- Hinged cover on a granulator's front. Shut and locked, it keeps hands off three latch levers until the knives stand still.
- Datum: hinge axis, along the lower edge. x from the machine's middle, y up, z inward to the wall at 115 mm.
- Hinge eyes on 8 mm pins, at x ±240 to ±260, welded to the cover's outer face.
- Levers at x -172, 0 and 172, from y 13 to 138, standing out to z 51. They open outward through 90 degrees.
- Guard lock on the wall at x 85 to 125, up to y 148, standing out to z 55; its tongue enters from above. Its key and lamp, near x 101, y 106, stay in reach.
- A post at x 250 to 265, up to y 152, with its front at z 13 and a 3 mm chamfer on its outer front edge, which clears the cover's bend. An M10 knob screws into its outer side at y 138, z 36.
- A valve tappet at x 233, y 116 must be held in at z 13.
- Opened by hand, about 100 degrees. 40 a year.

The cover is one 3 mm sheet of S235, laser-cut and bent; at 40 a year that needs no tooling. Its face is 536 mm wide and 156 mm high, which hides all three levers; the lip rises another 16 mm.

Cheeks 48 mm deep narrow the gaps at the sides and stiffen the face. A hand still gets in, so the cover as drawn misses the need to keep hands off the levers: 57 mm stays open between cheeks and wall, and about 73 mm behind the lip. A hand can pull a lever past its dead centre, which slackens the latch, though the shut face stops the lever before it is half open. Fixed sheets on the wall must close off the levers at both sides and above, cut out for the lock, hoses and cables, and leave no gap that a hand can pass. The upper sheet needs a slot, open to the front, for the middle latch's U-bolt to swing out; a tab inside the cover must shut it. Shut, the face rests on the post at z 13, and that same plane holds the valve's tappet in.

The right cheek has a slot, 14 mm wide and open toward the wall. The knob only has to be loosened, not taken out, before the cover swings away from it.

Along the top, a slanted lip reaches back to about 13 mm in front of the guard lock and carries its tongue, which bridges the rest. A window of 50 x 64 mm in the face shows the lock's lamp and lets its key in. Two holes near the middle take a handle.

The part in OpenSCAD (millimetres):

```openscad
// Latch cover. Its outer face lies on z = 0 and its lower edge on y = 0.
// z points outward, away from the wall; the hinge axis lies at y = -1, z = 10.
// LID_U, LID_SPAN, KNOB_AT, HANDLE_T and the heights in LID_WINDOW and LID_HOLES
// count from the rotor's axis; from there the hinge axis has depth -421 and height 52.

$fn = 96;
eps = 0.01;

// ISO 273, medium
CLEAR_M4 = 4.5;
CLEAR_M6 = 6.6;

LID_U = -411;
LID_HALF = 268;
LID_T = 3;
LID_SPAN = [53, 209];
LID_CHEEK = 48;
LID_LIP = [31, 16];
LID_LIP_HALF = 257;
LID_WINDOW = [[70, 120], [131, 195]];
LID_HOLE_D = 16;
LID_HOLES = [[-197, 87], [197, 87]];
KNOB_AT = [-385, 190];
HANDLE_T = 124;
HANDLE_HOLES = [-54, 54];
INTERLOCK_X = 105;
TONGUE_ON_LIP = 22;
TONGUE_HOLES = [[-7, 0], [25, 0]];
BEND_STEPS = 24;

high = LID_SPAN[1] - LID_SPAN[0];
knob = [KNOB_AT[1] - LID_SPAN[0], LID_U - KNOB_AT[0]];

function turned(point, angle, origin = [0, 0]) =
    origin + [point.x * cos(angle) - point.y * sin(angle),
              point.x * sin(angle) + point.y * cos(angle)];

function heading(start, end) = atan2(end.y - start.y, end.x - start.x);

function reversed(points) = [for (i = [len(points) - 1 : -1 : 0]) points[i]];

// One face of a bent sheet, inset from the path; radius is that of the outer face.
function sheet_face(path, inset, radius) =
    let (last = len(path) - 1)
    [
        turned([0, inset], heading(path[0], path[1]), path[0]),
        for (i = [1 : 1 : last - 1])
            let (
                before = heading(path[i - 1], path[i]),
                turn = (heading(path[i], path[i + 1]) - before + 360) % 360,
                centre = turned([-radius * tan(turn / 2), radius], before, path[i])
            )
            for (k = [0 : BEND_STEPS])
                turned([0, inset - radius], before + turn * k / BEND_STEPS, centre),
        turned([0, inset], heading(path[last - 1], path[last]), path[last])
    ];

// Section of a bent sheet. The path is its outer face and turns left at every bend.
module folded(path, thick, radius) {
    polygon(concat(
        sheet_face(path, 0, radius + thick),
        reversed(sheet_face(path, thick, radius + thick))
    ));
}

module drill(points, diameter, depth) {
    for (p = points)
        translate([p.x, p.y, -depth - eps])
            cylinder(d = diameter, h = depth + 2 * eps);
}

// On the lip's outer face, over the guard lock's tongue; y runs back along the lip.
module tongue_seat() {
    translate([INTERLOCK_X, high, 0])
        rotate([heading([0, 0], [LID_LIP[1], -LID_LIP[0]]), 0, 0])
            translate([0, TONGUE_ON_LIP, 0])
                children();
}

module channel() {
    translate([0, high - 6, 0])
        rotate([90, 0, 0])
            linear_extrude(high - 6)
                folded([[LID_HALF, -LID_CHEEK], [LID_HALF, 0],
                        [-LID_HALF, 0], [-LID_HALF, -LID_CHEEK]], LID_T, LID_T);
}

module lip() {
    rotate([90, 0, 90])
        linear_extrude(2 * LID_LIP_HALF, center = true)
            folded([[high + LID_LIP[1], -LID_LIP[0]], [high, 0], [high - 10, 0]],
                   LID_T, LID_T);
}

// open slot for the clamping knob
module knob_slot() {
    middle = [knob.x - 7, -LID_CHEEK];
    translate([LID_HALF - LID_T - eps, 0, 0])
        rotate([90, 0, 90])
            linear_extrude(LID_T + 2 * eps)
                hull()
                    for (p = [knob, 2 * middle - knob])
                        translate(p) circle(d = 14);
}

// for the guard lock's lamp and key
module window(radius) {
    xs = LID_WINDOW[0];
    ys = LID_WINDOW[1];
    translate([xs[0], ys[0] - LID_SPAN[0], -LID_T - eps])
        linear_extrude(LID_T + 2 * eps)
            offset(r = radius) offset(delta = -radius)
                square([xs[1] - xs[0], ys[1] - ys[0]]);
}

difference() {
    union() {
        channel();
        lip();
    }
    knob_slot();
    drill([for (x = HANDLE_HOLES) [x, HANDLE_T - LID_SPAN[0]]], CLEAR_M6, LID_T);
    window(2);
    drill([for (p = LID_HOLES) [p.x, p.y - LID_SPAN[0]]], LID_HOLE_D, LID_T);
    tongue_seat() drill(TONGUE_HOLES, CLEAR_M4, LID_T);
}
```
